A thin mast with a flag stands on the flat roof of a buoy's cap. This part joins the two.

- Mast: glass-fibre rod, 8 mm in diameter, its tip 516 mm above the roof. It is fitted once and must not be weakened by a hole.
- Roof: plastic, 6 mm thick in the middle, with four 3.2 mm holes at 14 mm radius, 90° apart, reached from below. Screws of 2.9 x 13 mm are in stock.
- A gale pushes the mast's tip sideways with 8 N, from any direction.
- Nothing may snag a line or a hand.
- Sun, rain and frost for years.
- Yearly quantity: 100.

The gale puts 8 N × 516 mm, about 4.1 N m, on the roof. A wide foot turns that into small forces: on a base of 50 mm diameter, the most loaded screw pulls with about 56 N at worst. All four hold in pilot holes of 2.3 mm, 9 mm deep.

Above a 3 mm rim the body is a cone, from 44 mm down to 19 mm over a total height of 40 mm. It is thickest where the bending is greatest, and smooth, so lines slide off. It is printed solid in ASA, standing on its base, which suits the number and the weather.

The mast goes 34 mm deep into a bore of 8.4 mm, with 0.2 mm all round for epoxy, and rests on a 6 mm floor. A short screw, 2.9 x 6.5 mm, sunk in the side 26 mm up, bears on the rod and holds it while the epoxy sets, so the rod is not drilled. The seat for its head lies 9 mm from the axis. With a seat at 10.5 mm the point would stop at 4 mm, where it only touches a centred rod, and the rod could still move 0.2 mm away. From the deeper seat the screw presses the rod against the bore before its head seats, and the head still lies below the cone's surface. The epoxy is then 0.4 mm thick on the screw's side and thins to nothing opposite. It must be turned by hand and only until the rod is held: driven until its head seats, its point would go 1.3 mm into the rod.

CAD program (FreeCAD, mm):

```python
"""Mast socket."""

import math

import FreeCAD as App
import Part
from FreeCAD import Vector

CORNERS = (45, 135, 225, 315)
EPOXY = 0.4
PILOT_D = 2.3  # for 2.9 mm tapping screws
SOCKET_D, SOCKET_TOP_D, SOCKET_H, MAST_IN, SOCKET_SCREWS = 50, 19, 40, 34, 14
SOCKET_RIM, FLARE_D, FLARE_Z, FLARE_R = 3, 44, 6, 6  # the socket's cone flares into a low rim
MAST_D = 8
GRIP_Z, GRIP_ANGLE, GRIP_L, GRIP_SINK = 26, 180, 6.5, 6.2  # sunk screw in the socket's side
GRIP_SPARE = 1.5  # its head's seat lies this much deeper, so that the point presses on the rod before the head seats


def corner_arc(before, corner, after, radius):
    """Arc that rounds the corner between two straight lines."""
    u = (before - corner).normalize()
    v = (after - corner).normalize()
    half = u.getAngle(v) / 2
    reach = radius / math.tan(half)
    middle = (u + v).normalize() * (radius / math.sin(half) - radius)
    return Part.Arc(corner + u * reach, corner + middle, corner + v * reach)


rim = Vector(SOCKET_D / 2, 0, SOCKET_RIM)
flare = Vector(FLARE_D / 2, 0, FLARE_Z)
top = Vector(SOCKET_TOP_D / 2, 0, SOCKET_H)
top_centre = Vector(0, 0, SOCKET_H)

flare_arc = corner_arc(rim, flare, top, FLARE_R)
top_arc = corner_arc(flare, top, top_centre, 4)
outline = Part.makePolygon([
    top_arc.EndPoint,
    top_centre,
    Vector(0, 0, 0),
    Vector(SOCKET_D / 2, 0, 0),
    rim,
    flare_arc.StartPoint,
])
section = Part.Wire(outline.Edges + [
    flare_arc.toShape(),
    Part.LineSegment(flare_arc.EndPoint, top_arc.StartPoint).toShape(),
    top_arc.toShape(),
])
socket = Part.Face(section).revolve(Vector(0, 0, 0), Vector(0, 0, 1), 360)

socket = socket.cut(Part.makeCylinder((MAST_D + EPOXY) / 2, MAST_IN, Vector(0, 0, SOCKET_H - MAST_IN)))

for angle in CORNERS:
    a = math.radians(angle)
    place = Vector(SOCKET_SCREWS * math.cos(a), SOCKET_SCREWS * math.sin(a), 0)
    socket = socket.cut(Part.makeCylinder(PILOT_D / 2, 9, place))

grip_x = MAST_D / 2 + GRIP_L
outward = Vector(1, 0, 0)
pilot = Part.makeCylinder(PILOT_D / 2, GRIP_L + 1, Vector(grip_x - GRIP_L - 1, 0, GRIP_Z), outward)
sink = Part.makeCylinder(GRIP_SINK / 2, SOCKET_D / 2, Vector(grip_x - GRIP_SPARE, 0, GRIP_Z), outward)
for tool in (pilot, sink):
    tool.rotate(Vector(0, 0, 0), Vector(0, 0, 1), GRIP_ANGLE)
    socket = socket.cut(tool)

result = socket.removeSplitter()
Part.show(result)
```
